The slider of a linear axis lifts a thin steel sealing strip off the top of the body, lets it pass through, and must lay it down again before and behind. The part asked for hides this place and does the laying down.

Heights are from the body's top, lengths from the slider's middle.
- Four load pads, 9 x 21 mm, at ±20 mm across and ±20.5 mm along, tops at 12.5 mm. The load plate must seat on them alone.
- The slider's table is 49 mm wide. Its top is at 7.5 mm, and at 3 mm beyond 31 mm from the middle. It has two M2.5 threads at ±20 mm across.
- The strip, 27.5 mm wide, crosses at 9 mm and lands 67.5 mm out. It may not be bent tighter than R40.
- Strip guides on the table have tabs 16 mm either side, 6.5 mm before and behind the middle, tops at 9 mm, to be held down.
- At the end stop, screw heads stand 65.7 mm from the middle, between 16.7 and 22.3 mm to either side. The strip's clamp between them, 29 mm wide and 1 mm high, stands at 66.3 mm. The buffer may yield 2.5 mm more.
- Body width 73 mm.

Strip pressure is about 2.5 N at each end, for 4,000 km. 6,000 a year.

Since the strip rubs on this cover for 4,000 km, its sliding surfaces decide the material: acetal, moulded in one piece with the shoes.

Each shoe is a comb of five ribs, 1.2 mm thick, curved to R40. Ribs guide the strip as well as a solid block would, and sink far less as they cool. At three quarters of the roof's 1.6 mm, they may still leave faint marks on its top; 0.9 mm would be the usual thickness to avoid them.

The shell is 126 x 71 mm with 1.6 mm walls. Half its length, 63 mm, stays clear of the screw heads even with the buffer pressed in, by 0.2 mm. The raised band's ends reach 63.4 mm; they pass between the heads and stay 0.4 mm clear of the clamp. Its rim runs 0.8 mm above the body.

Over the strip the roof is raised by 0.4 mm in a band 28 mm wide. The band's top is at 12.1 mm, still 0.4 mm under the pads, which come up through four windows with 0.35 mm of clearance all round.

Two countersunk M2.5 screws pull the cover onto posts that stand on the table. Their heads also centre it, as they have only 0.2 mm of play in their holes. Four ribs stand 0.4 mm off the table's sides and only back the cover's walls against a push, and four small posts press the guides' tabs down.

CAD program (CadQuery, mm):

```python
"""Slider cover. z = 0 lies 47.5 mm below the body's top; x (across) and y (along) run from the slider's middle."""

import math
import cadquery as cq

TABLE_UNDER_Z = 48.3
TABLE_Z = 55
PAD_X = 20
PAD_Y = 20.5
PAD_W = 9
PAD_L = 21
HOOD_W, HOOD_L, HOOD_TOP_W, HOOD_TOP_L, HOOD_Z, HOOD_T = 71, 126, 65.6, 123, 59.2, 1.6
BAND_W, BAND_H = 28, 0.4
HOOD_SCREWS = [(-PAD_X, 0), (PAD_X, 0)]
HOOD_RIB_Y, HOOD_RIB_H, HOOD_PLAY = 38, 8.5, 0.35
STRIP_R = 40
RAMP_T = 1.5
TAB_X = 16
TAB_Y = 6.5
TAB_L = 5
SHOE_FROM, SHOE_TO, SHOE_T, SHOE_PITCH, SHOE_RIBS = 45.5, 62.3, 1.2, 5.5, 5
CLEARANCE = {2.5: 2.9, 3: 3.4, 4: 4.5}


def boss(d, high, angle):
    """A drafted round that is d across at its plane and narrows as it goes down from there, or widens if the angle is negative."""
    return cq.Solid.makeCone(d / 2, d / 2 - high * math.tan(math.radians(angle)), high, dir=cq.Vector(0, 0, -1))


def inside_corner(edge):
    """Whether a rib, boss or tab meets the ceiling or a side wall at this edge."""
    c = edge.Center()
    at_ceiling = abs(c.z - under) < 0.01 and abs(c.y) < HOOD_RIB_Y + 2 and edge.Length() < 25
    at_wall = c.z < under and abs(c.x) > 31 and abs(abs(c.y) - HOOD_RIB_Y) < 1
    return at_ceiling or at_wall


def frustum(width, length, top_width, top_length, top):
    return (
        cq.Workplane("XY", origin=(0, 0, TABLE_UNDER_Z))
        .rect(width, length)
        .workplane(offset=top - TABLE_UNDER_Z)
        .rect(top_width, top_length)
        .loft(ruled=True)
    )


under = HOOD_Z - HOOD_T
hood = frustum(HOOD_W, HOOD_L, HOOD_TOP_W, HOOD_TOP_L, HOOD_Z).edges("not <Z").fillet(0.8)

# raised over the dust strip's way
band = (
    frustum(BAND_W + 0.2, HOOD_L + 2 * BAND_H, BAND_W - 0.2, HOOD_TOP_L + 2 * BAND_H, HOOD_Z + BAND_H)
    .edges("|X")
    .edges(">Z")
    .fillet(0.8)
)
hood = hood.union(band)

room = (
    frustum(HOOD_W - 2 * HOOD_T, HOOD_L - 2 * HOOD_T, HOOD_TOP_W - 1.5 * HOOD_T, HOOD_TOP_L - 1.7 * HOOD_T, under)
    .edges("not <Z")
    .fillet(0.6)
)
channel = (
    frustum(
        BAND_W + 0.2,
        HOOD_L - 2 * HOOD_T + 2 * BAND_H,
        BAND_W - 0.2,
        HOOD_TOP_L - 1.7 * HOOD_T + 2 * BAND_H,
        under + BAND_H,
    )
    .edges("|X")
    .edges(">Z")
    .fillet(0.6)
)
room = room.union(channel)
for x, y in HOOD_SCREWS:
    room = room.cut(cq.Workplane(obj=boss(6.4, under - TABLE_Z, 2).translate(cq.Vector(x, y, under))))

# ribs beside the slider's table, which back the side walls
ribs = (
    cq.Workplane("back", origin=(0, 0, under))
    .rarray(2 * (PAD_X + PAD_W / 2 + HOOD_PLAY) + 12, 2 * HOOD_RIB_Y, 2, 2)
    .rect(12, 1.2)
    .extrude(HOOD_RIB_H, taper=0.6)
)
# these hold the strip guides down by their tabs
holders = (
    cq.Workplane("back", origin=(0, 0, under))
    .rarray(2 * TAB_X, 2 * TAB_Y, 2, 2)
    .rect(1.2, TAB_L - 2)
    .extrude(under - TABLE_Z - RAMP_T)
)
room = room.cut(ribs).cut(holders)

hood = hood.cut(room)
hood = hood.edges().filter(inside_corner).fillet(0.4)

# a comb of curved ribs holds the dust strip down
strip = (
    cq.Workplane("YZ", origin=(0, SHOE_TO, TABLE_UNDER_Z + STRIP_R))
    .circle(STRIP_R)
    .extrude(BAND_W / 2, both=True)
)
shoe = (
    cq.Workplane("back", origin=(0, (SHOE_FROM + HOOD_L / 2) / 2, under + BAND_H))
    .rarray(SHOE_PITCH, 1, SHOE_RIBS, 1)
    .rect(SHOE_T, HOOD_L / 2 - SHOE_FROM)
    .extrude(under + BAND_H - TABLE_UNDER_Z, taper=0.6)
    .intersect(strip)
    .intersect(frustum(BAND_W, HOOD_L - HOOD_T, BAND_W, HOOD_TOP_L - HOOD_T, HOOD_Z))
    .mirror("XZ", union=True)
)
hood = hood.union(shoe)

pads = (
    cq.Workplane("XY", origin=(0, 0, under))
    .rarray(2 * PAD_X, 2 * PAD_Y, 2, 2)
    .rect(PAD_W + 2 * HOOD_PLAY, PAD_L + 2 * HOOD_PLAY)
    .extrude(HOOD_T)
)
hood = hood.cut(pads)
hood = (
    hood.copyWorkplane(cq.Workplane("XY", origin=(0, 0, HOOD_Z)))
    .pushPoints(HOOD_SCREWS)
    .cskHole(CLEARANCE[2.5], 5.6, 90)
)

result = hood
```
